A gear motor turns the dart barrel of a toy. Children will also turn that barrel by hand, and then it must slip on the motor instead of stripping the gears. This wheel is the motor's side of that slip.

Measure forwards from the motor's front face. The shaft is 3 mm across, with a flat 1 mm from its axis, and ends at 10 mm. A fixed wall stands from 0.2 to 1.5 mm. The barrel's rear piece has a pocket 16 mm across from 1.9 to 4.6 mm, then a bore of 5.7 mm that tapers to 5.5 at 15.4. A screw head fills the bore's end from 13.6 on. Three spring fingers, 120 degrees apart, carry ribs that point inward, with noses of 0.3 mm radius that rest 7.15 mm from the axis and flanks at 43 degrees to the radius. They should ride out at about 0.11 N m. Dry running.

It rubs dry on three plastic fingers, so I mould it in acetal.

The disc is 15.2 mm across and 2.2 thick, and fills the pocket but for a small gap. Twelve notches take the ribs, each 0.05 mm wider all round and about half a millimetre deep. Twelve divides by three, so all three fingers drop in together, every 30 degrees. At 0.11 N m each finger passes on about 5 N, and the sloped flanks lift it out in either direction.

When the barrel slips it needs a bearing. A hub, 5.5 mm across and slightly tapered, runs in the barrel's bore with about 0.24 mm of play, and ends 2.2 mm short of the screw head.

The D-shaped bore is 2.95 mm, so it presses onto the shaft. It stops at the shaft's end, and 1.4 mm of hub closes it, which sets how far the wheel goes on.

CAD program (FreeCAD, mm):

```python
"""Clutch wheel. It is pressed home on the motor's 3 mm D shaft, and the breech, the barrel's rear piece, turns on its hub when a hand forces the barrel.
Z runs backwards, toward the motor, whose front face lies at z = 44; forwards is -Z."""

import math
import FreeCAD as App
import Part
from FreeCAD import Vector

SLIGHT = 0.6
LEAD = 0.4  # chamfer that leads a peg into its hole
BREECH = (27, 38.2, 39.4, 42.1)
GUN_MOTOR_AT = 44
GUN_SHAFT = 10
STAR_R, STAR_T, STAR_NOTCHES, STAR_HUB_D, STAR_DEPTH = 7.6, 2.2, 12, 5.4, 0.45  # the barrel's slip clutch


def dowel(z0, z1, d, draft=SLIGHT):
    """A round post of diameter d at z0 that narrows down to a chamfered tip at z1."""
    height = z0 - z1
    solid = Part.makeCone(d / 2 - height * math.tan(math.radians(draft)), d / 2, height, Vector(0, 0, z1))
    return solid.makeChamfer(LEAD, [e for e in solid.Edges if abs(e.CenterOfMass.z - z1) < 0.001])


def mouth(z, d):
    """The chamfer of a bore of diameter d that starts at z and runs down."""
    r = d / 2 + LEAD + 0.1
    height = LEAD + 0.2
    return Part.makeCone(r - height, r, height, Vector(0, 0, z + 0.1 - height))


def notch(z0, z1, grow):
    """The room for a finger's rib: a round nose whose flanks spread outward past the rim."""
    (nose, _, r), (far, half, _) = FINGER_RIB
    r += grow
    slope = math.atan2(half, far - nose)
    dx, dy = -r * math.sin(slope), r * math.cos(slope)
    a, b = Vector(nose + dx, -dy, z0), Vector(nose + dx, dy, z0)
    c, d = Vector(far + dx, half + dy, z0), Vector(far + dx, -half - dy, z0)
    outline = Part.Wire([
        Part.Arc(a, Vector(nose - r, 0, z0), b).toShape(),
        Part.LineSegment(b, c).toShape(),
        Part.LineSegment(c, d).toShape(),
        Part.LineSegment(d, a).toShape(),
    ])
    return Part.Face(outline).extrude(Vector(0, 0, z1 - z0))


FINGER_RIB = [(STAR_R - STAR_DEPTH + 0.3, 0, 0.3), (STAR_R + 0.6, 0.7, 0.3)]

end, tip = BREECH[-1], GUN_MOTOR_AT - GUN_SHAFT

wheel = Part.makeCylinder(STAR_R, STAR_T, Vector(0, 0, end - STAR_T))
wheel = wheel.fuse(dowel(end - STAR_T, tip - 1.4, STAR_HUB_D + 0.1)).removeSplitter()

rib = notch(end - STAR_T, end, 0.05)
wheel = wheel.cut([rib.rotated(Vector(0, 0, 0), Vector(0, 0, 1), 360 * k / STAR_NOTCHES) for k in range(STAR_NOTCHES)])

bore = Part.makeCylinder(2.95 / 2, end - tip, Vector(0, 0, tip))
bore = bore.cut(Part.makeBox(2 - 0.98, 4, end - tip, Vector(0.98, -2, tip)))
wheel = wheel.cut(bore).cut(mouth(end, 2.95))

result = wheel.removeSplitter()
Part.show(result)
```
